To carry a pipe cutter safely, its two sprung handles are held shut by a small catch in the moving handle's tail. The catch turns on a 4 mm pin across a channel 15.7 mm wide; the handle's rim lies 5 mm above the pin. The handle is 22 mm wide, and both channel walls are notched as room for thumb tabs, from 7.2 to 16.5 mm from the pin towards the handle's pivot and down to 2.6 mm below the pin's centre. Swung up 80° by thumb or finger from either side, it must hook over a post about 3 mm in diameter, 21.7 mm from the pin, and hold about 3 N. A light torsion spring on the pin, beside the catch, folds it back; the spring's leg needs a seat on the catch about 7 mm from the pin. When folded it must stay below the rim. It gets knocked about in tool bags; 60,000 a year, tool thickness at most 35 mm.

The 3 N load is small, but the knocks are not, so the material is glass-filled nylon, PA6-GF30, injection moulded.

A 5 mm thick arm ends in a hook whose lip passes over the post, and the handles' opening force then keeps it there. Tabs stand out 13.5 mm to each side, so either hand can reach one, with four ribs on each for grip. They are hollowed from below by a side core to keep the walls thin. Folded, the tabs end 4.6 mm above the pin and stay under the rim.

A boss on one side of the arm fills the channel and centres the catch; the other side is left free for the spring, with a 2 mm peg for its leg. The bore is 4.4 mm at its wide end and tapers for the mould, so it always turns freely on the pin.

CAD program (CadQuery, mm):

```python
"""Latch."""

import cadquery as cq

DOWEL_D = 4
CHANNEL = 8
LATCH_HALF = 2.5
TAB_OUT = 13.5
LATCH_PLAY = 0.5
LATCH = [(4, 4, 3.9), (-15, 4, 1), (-16, -0.9, 1), (-23.3, -1.8, 1.4), (-23.3, 1.9, 1.4), (-20.7, 1.9, 0.5), (-21.3, 4, 0.6), (-25.4, 4, 2.5), (-25.4, -5.4, 3.5), (4, -4, 3.9)]  # hook
TAB, TAB_RIBS = [(-15.8, -2.4, 0.8), (-9, -2.4, 0.8), (-9, 4.6, 0.8), (-15.8, 4.6, 0.8)], 4
PEG_AT, PEG_D = (-6.3, -2.8), 2


def profile(corners):
    points = [(x, y) for x, y, _ in corners]
    sketch = cq.Sketch().polygon(points + points[:1])
    for x, y, r in corners:
        sketch = sketch.reset().vertices(cq.selectors.NearestToPointSelector((x, y, 0))).fillet(r)
    return sketch.reset()


def disc(d, at=(0, 0)):
    return cq.Sketch().push([at]).circle(d / 2).reset()


def drafted(sketch, z0, z1, angle):
    """A prism that narrows from z0 to z1."""
    prism = cq.Workplane("XY").placeSketch(sketch).extrude(abs(z1 - z0), taper=angle)
    if z1 < z0:
        prism = prism.mirror("XY")
    return prism.translate((0, 0, z0))


def rectangle(x0, x1, y0, y1, r):
    return [(x0, y0, r), (x1, y0, r), (x1, y1, r), (x0, y1, r)]


def upright(sketch, y0, y1, angle):
    """A prism along y, of a face drawn in x and z, that narrows from y0 to y1."""
    return drafted(sketch, y0, y1, angle).rotate((0, 0, 0), (1, 0, 0), -90)


def latch_outside():
    (x0, y0, _), _, (x1, y1, _), _ = TAB
    step = (y1 - y0 - 1) / TAB_RIBS
    latch = drafted(profile(LATCH), 0, LATCH_HALF, 1)
    latch = latch.union(drafted(profile(TAB), 0, TAB_OUT - 0.6, 1))
    for k in range(TAB_RIBS):
        y = y0 + 0.5 + (k + 0.5) * step
        latch = latch.union(drafted(profile(rectangle(x0 + 0.5, x1 - 0.5, y - 0.6, y + 0.6, 0.4)), TAB_OUT - 0.6, TAB_OUT, 20))
    return (
        latch.mirror("XY", union=True)
        .union(drafted(disc(7.6), -LATCH_HALF, 0.4 - CHANNEL, 1))
        .union(drafted(disc(PEG_D, PEG_AT), LATCH_HALF, CHANNEL - 0.4, 1))  # the spring's inner leg bears at its root
        .cut(drafted(disc(DOWEL_D + LATCH_PLAY), CHANNEL, -CHANNEL, 0.5))
    )


def latch_rooms():
    """The hollows under both tabs."""
    (x0, _, _), _, (x1, y1, _), _ = TAB
    return [upright(profile(rectangle(x0 + 1.6, x1 - 1.6, *sorted((s * 1.2, s * (TAB_OUT - 2.2))), 0.8)), -10, y1 - 1.8, 0.5) for s in (1, -1)]


latch = latch_outside()
for room in latch_rooms():
    latch = latch.cut(room)

result = latch
```
